A robot's upper arm needs its top shell, 20,000 a year. Measure from the shoulder axis at table height, x toward the elbow. The lower shell meets it at z = 76 on an outline 40 mm wide with a 60 mm round end about (278, 10); that shell's lip stands 1.5 mm high, 1.06 mm inside the outline. Screws of 2.9 x 13 come from below at x = 70, 145 and 220, y = -0.4, with their heads seated at z = 73.8; the beam they pass through ends at z = 77.5 there, but its rim, 4.2 mm inside the outline, rises to z = 93. A toothed belt runs between z = 81.3 and 87.3, and its two runs leave only y = -4.2 to 3.5 free between them. Near the elbow a cable rises to z = 95.6. The arm swings under a ceiling at z = 99.7, and its inner end hides in the gap of a drum, whose wall beside it runs from x = 36 to 38.5. Hands will grab it.

The cable inside and the ceiling above leave 4.1 mm for wall and air. A 2 mm wall with its top at z = 98 gives 0.4 mm over the cable and 1.7 mm under the ceiling.

ABS takes knocks and forms threads for screws, and at this volume a mould is the natural process. Three bosses hang from the roof to z = 77.5 and rest on the beam. They are 6 mm at the tip and little more at the belt's height, which leaves about 0.7 mm to the belt on each side. Their 2.3 mm pilot holes give each screw 9.3 mm of depth.

A rebate 1.6 mm deep takes the lower shell's lip with 0.08 mm of side play, so the seam closes on the outer edge. The upper edge is rounded 5 mm for hands. The shell ends at x = 38, inside the drum.

The part in OpenSCAD (millimetres):

```openscad
// Upper arm cover.

$fn = 96;
eps = 0.01;

ELBOW = [278, 10];  // along and across the upper arm
COVER = 2;
DRAFT = 1;
LEAST_DRAFT = 0.6;
SHUT_OFF = 3;  // draft of an opening's edge, where the halves of the mould shut on each other
PILOT = 2.3;
BOSS = 6;
ARM_HALF = 20;
ARM_Z = [71, 98];
SEAM = 76;
ARM_START = 38;
ARM_EDGE = 5;
ELBOW_R = 30;
ELBOW_BLEND = [234.9, 26];
UPPER_SCREWS = [for (x = [70, 145, 220]) [x, -0.4]];  // between the belt's runs
CUP_Z = [73.8, 75.5, 77.5];  // under the screw's head, under the beam's cup, on top of it
LIP = [0.98, 1.6];  // rebate along the seam: wall left outside it, height

function polar(r, angle, about = [0, 0]) = about + r * [cos(angle), sin(angle)];

function positive(angle) = (angle % 360 + 360) % 360;

// Direction of the outward normal of a band between two of the circles [x, y, r] that it is laid round.
function normal(c0, c1) =
    atan2(c1[1] - c0[1], c1[0] - c0[0])
    - acos((c0[2] - c1[2]) / norm([c1[0] - c0[0], c1[1] - c0[1]]));

// The outline of a band laid anticlockwise round circles [x, y, r], hollow where r < 0, moved in by inset.
function contour(circles, inset = 0) =
    let (n = len(circles))
    [for (i = [0 : n - 1])
        let (
            c = circles[i],
            a = normal(circles[(i + n - 1) % n], c),
            b = normal(c, circles[(i + 1) % n]),
            sweep = c[2] > 0 ? positive(b - a) : -positive(a - b),
            steps = ceil(abs(sweep) * $fn / 360)
        )
        for (j = [0 : steps]) polar(c[2] - inset, a + sweep * j / steps, [c[0], c[1]])];

// The band's inside raised from z0 to z1, narrowing by its draft; edge rounds the far end.
module prism(circles, inset, z0, z1, slope, edge) {
    centre = inset + (z1 - edge - z0) * tan(slope) + edge / cos(slope);
    steps = ceil($fn / 8);
    levels = concat(  // [inset, z]
        [[inset, z0]],
        [for (i = [0 : steps])
            let (a = slope + (90 - slope) * i / steps)
            [centre - edge * cos(a), z1 - edge + edge * sin(a)]]
    );
    n = len(contour(circles));
    last = len(levels) - 1;
    polyhedron(
        points = [for (l = levels) for (p = contour(circles, l[0])) [p[0], p[1], l[1]]],
        faces = concat(
            [[for (i = [0 : n - 1]) i]],
            [for (k = [0 : last - 1]) for (i = [0 : n - 1])
                [k * n + i, (k + 1) * n + i, (k + 1) * n + (i + 1) % n]],
            [for (k = [0 : last - 1]) for (i = [0 : n - 1])
                [k * n + i, (k + 1) * n + (i + 1) % n, k * n + (i + 1) % n]],
            [[for (i = [n - 1 : -1 : 0]) last * n + i]]
        ),
        convexity = 4
    );
}

// A boss or core pin of diameter d at its tip z1, thicker by its draft at its root z0.
module peg(d, z0, z1, slope = LEAST_DRAFT) {
    h = abs(z1 - z0);
    root = d / 2 + h * tan(slope);
    translate([0, 0, min(z0, z1)])
        cylinder(h = h, r1 = z1 > z0 ? root : d / 2, r2 = z1 > z0 ? d / 2 : root);
}

// For a screw that forms its thread; it narrows from d at its mouth.
module pilot_hole(d, mouth, end) {
    peg(d - 2 * abs(end - mouth) * tan(LEAST_DRAFT), mouth, end);
}

upper_plan = [
    [10, 10 - ARM_HALF, 10],
    [ELBOW[0], ELBOW[1], ELBOW_R],
    [ELBOW_BLEND[0], ARM_HALF + ELBOW_BLEND[1], -ELBOW_BLEND[1]],
    [10, ARM_HALF - 10, 10]
];

module upper_body(inset = 0) {
    prism(upper_plan, inset, SEAM, ARM_Z[1] - inset, DRAFT, ARM_EDGE - inset);
}

// The covers end inside the drum.
module root_cut() {
    z0 = SEAM - 2;
    z1 = ARM_Z[1] + 1;
    rotate([90, 0, 0])
        linear_extrude(height = 4 * ARM_HALF, center = true)
            polygon([
                [-10, z0],
                [ARM_START, z0],
                [ARM_START - (z1 - z0) * tan(SHUT_OFF), z1],
                [-10, z1]
            ]);
}

module cover_boss() {
    difference() {
        peg(BOSS, ARM_Z[1] - 1, CUP_Z[2]);
        pilot_hole(PILOT, CUP_Z[2] - eps, ARM_Z[1] - COVER - 0.5);
    }
}

module cover() {
    difference() {
        upper_body();
        upper_body(COVER);
        translate([0, 0, SEAM - eps])
            linear_extrude(height = LIP[1] + eps)
                polygon(contour(upper_plan, LIP[0]));
        root_cut();
    }
    for (p = UPPER_SCREWS)
        translate([p[0], p[1], 0]) cover_boss();
}

cover();
```
